Design the girder that links a crate gripper's lower frame to the hanger above it. Two are used per machine, 50 a year, in a wet hall above open crates.

Datum: the top face of the lower frame, and the middle of the girder's length.
- Frame tubes, 50 wide, run across under its ends, with outer faces at ±640. The girder is welded to them.
- Hanger beams, 60 wide, lie on top at ±370, with their underside at height 275. They have pairs of M8 clearance holes, 14 either side of centre.
- A cover plate bolts to each end face with M8 at heights 30 and 227.
- A contact rail, 780 long and centred, runs along underneath with its top at height 142. It is welded to the girder, which carries it.
- Nothing else may come below height 142 within ±400, where the crates are.
- Load: 0.9 kN down at each end.

Everything lies in one plane, so this is a single profile cut from 15 mm stainless plate, 1,280 long and 275 high. A built-up tube frame would need more joints and more setting.

Each end has a 50 mm foot that covers its frame tube. From there the profile widens and rises to a 65 mm deep bar along the top, which stays clear of the crates. Two 30 mm legs at ±250 reach down to the contact rail.

The end load acts at 615 and the hanger holds at 370, so the bar sees 0.9 kN x 245 = 220 N m. The weakest place is at the hanger's tapped holes, where about 6 cm³ is left: 37 MPa.

The 15 mm thickness also lets M8 threads go straight into the edges, 24 deep on top and 18 deep in the ends. No welded lugs are needed.

CAD program (OpenSCAD, mm):

```openscad
// Head girder, drawn flat: X runs along it from its middle, Y up from the lower frame's top face, and Z through the plate.
// Constants that end in _Y are places along the girder; those that end in _Z are heights above the floor.

$fn = 96;

PITCH = 1.25;  // M8, ISO 261 coarse

CRATE_H = 283;
PIN_Y = 370;
HANGER_H = 40;
HANGER_Z = 2405;
GIRDER_TOP = HANGER_Z - HANGER_H / 2;
GIRDER_T = 15;
GIRDER_BOLTS = [-14, 14];
FRAME_W = 50;
FRAME_H = 50;
FRAME_Y = 640;
FRAME_Z = 2085;
FRAME_TOP = FRAME_Z + FRAME_H / 2;
FACE_BOLTS_Z = [2140, 2337];
LAYER_Z = 1924;  // underside of the crates in the head
UNHOOK = 15;
CONTACT_H = 30;
CONTACT_LEG_Y = [235, 265];
CONTACT_Z = LAYER_Z + CRATE_H + UNHOOK;

top = GIRDER_TOP - FRAME_TOP;
rail = CONTACT_Z + CONTACT_H - FRAME_TOP;
half = [
    [FRAME_Y, top],
    [FRAME_Y, 0],
    [FRAME_Y - FRAME_W, 0],
    [FRAME_Y - 75, 110],
    [PIN_Y + 60, top - 65],
    [CONTACT_LEG_Y[1], top - 65],
    [CONTACT_LEG_Y[1], rail],
    [CONTACT_LEG_Y[0], rail],
    [CONTACT_LEG_Y[0], top - 65]
];
eps = 0.01;

// Tapped hole along +Z whose core is drilled three pitches deeper.
module blind_tap(d, depth, pitch = PITCH) {
    core = (d - pitch) / 2;
    floor_z = depth + 3 * pitch;
    rotate_extrude()
        polygon([
            [0, -eps],
            [d / 2, -eps],
            [d / 2, depth],
            [core, depth],
            [core, floor_z],
            [0, floor_z + 0.6 * core]
        ]);
}

module girder() {
    difference() {
        linear_extrude(GIRDER_T)
            polygon(concat(
                half,
                [for (i = [len(half) - 1 : -1 : 0]) [-half[i][0], half[i][1]]]
            ));

        for (s = [1, -1]) {
            for (y = GIRDER_BOLTS)
                translate([s * PIN_Y + y, top, GIRDER_T / 2])
                    rotate([90, 0, 0])
                        blind_tap(8, 24);

            for (z = FACE_BOLTS_Z)
                translate([s * FRAME_Y, z - FRAME_TOP, GIRDER_T / 2])
                    rotate([0, -s * 90, 0])
                        blind_tap(8, 18);
        }
    }
}

girder();
```
